The compass bowl of our sundial wants a cover ring that finishes its top and guards the edge of the glass.

Measure from the bowl's rim. The bowl carries an M43 x 0.75 male thread from the rim down to 3.0 mm; below that is a relief, and then a shoulder 46 mm across at 4.3 mm. Its bore is 37 mm. The glass, 39 mm across, is already cemented in, with its top 0.2 mm below the rim, and must carry no load.

The hour plate above comes to rest on this ring: a 6 mm nut lands 19.5 mm from the axis, 0.8 mm above the rim, with up to 6.5 N. A hinge piece passes 1.5 mm above the rim at the north edge. The 34 mm compass scale has to stay in view. Non-magnetic; handled often; 1,000 a year.

Two things settle this ring: it must seat on the rim and not on the glass, and its top must stop the hour plate at the right height. A 0.8 mm lip does both. It lands on the bowl's rim, 0.2 mm above the glass, and its top face meets the nut.

It is turned from free-cutting brass bar, with seat and thread cut in one chucking so that they run square, then blackened. The opening is 37 mm: it covers the outer 1 mm of the glass and leaves the scale clear.

The skirt reaches 4 mm below the rim, 0.3 mm short of the bowl's shoulder, so the lip always seats first. A 0.9 mm relief lets the threading tool run out under the lip. That leaves 2.1 mm of meshing thread, nearly three turns. Outside the thread the wall is 1.5 mm. The top edges are chamfered 0.5 mm.

The model, in CadQuery:

```python
"""Bezel. Z = 0 is its top face, 0.8 mm above the bowl's rim."""

import cadquery as cq

EDGE = 0.3
SMALL_RELIEF_W = 0.9
BOWL_D = 46
BOWL_BORE = 37
NECK_D = 43
BEZEL_RELIEF_D = 43.2
BEZEL_H, BEZEL_LIP, BEZEL_EDGE = 4.8, 0.8, 0.5  # its lip screws home on the bowl's rim

lip = cq.Workplane("XY", origin=(0, 0, -BEZEL_LIP))

bezel = (
    cq.Workplane("XY")
    .circle(BOWL_D / 2)
    .circle(BOWL_BORE / 2)
    .extrude(-BEZEL_H)
    .faces(">Z")
    .edges()
    .chamfer(BEZEL_EDGE)
    .cut(lip.circle(NECK_D / 2).extrude(-BEZEL_H))
    .cut(lip.circle(BEZEL_RELIEF_D / 2).extrude(-SMALL_RELIEF_W))
    .faces("<Z")
    .edges(cq.selectors.RadiusNthSelector(0))
    .chamfer(EDGE)
)

result = bezel
```
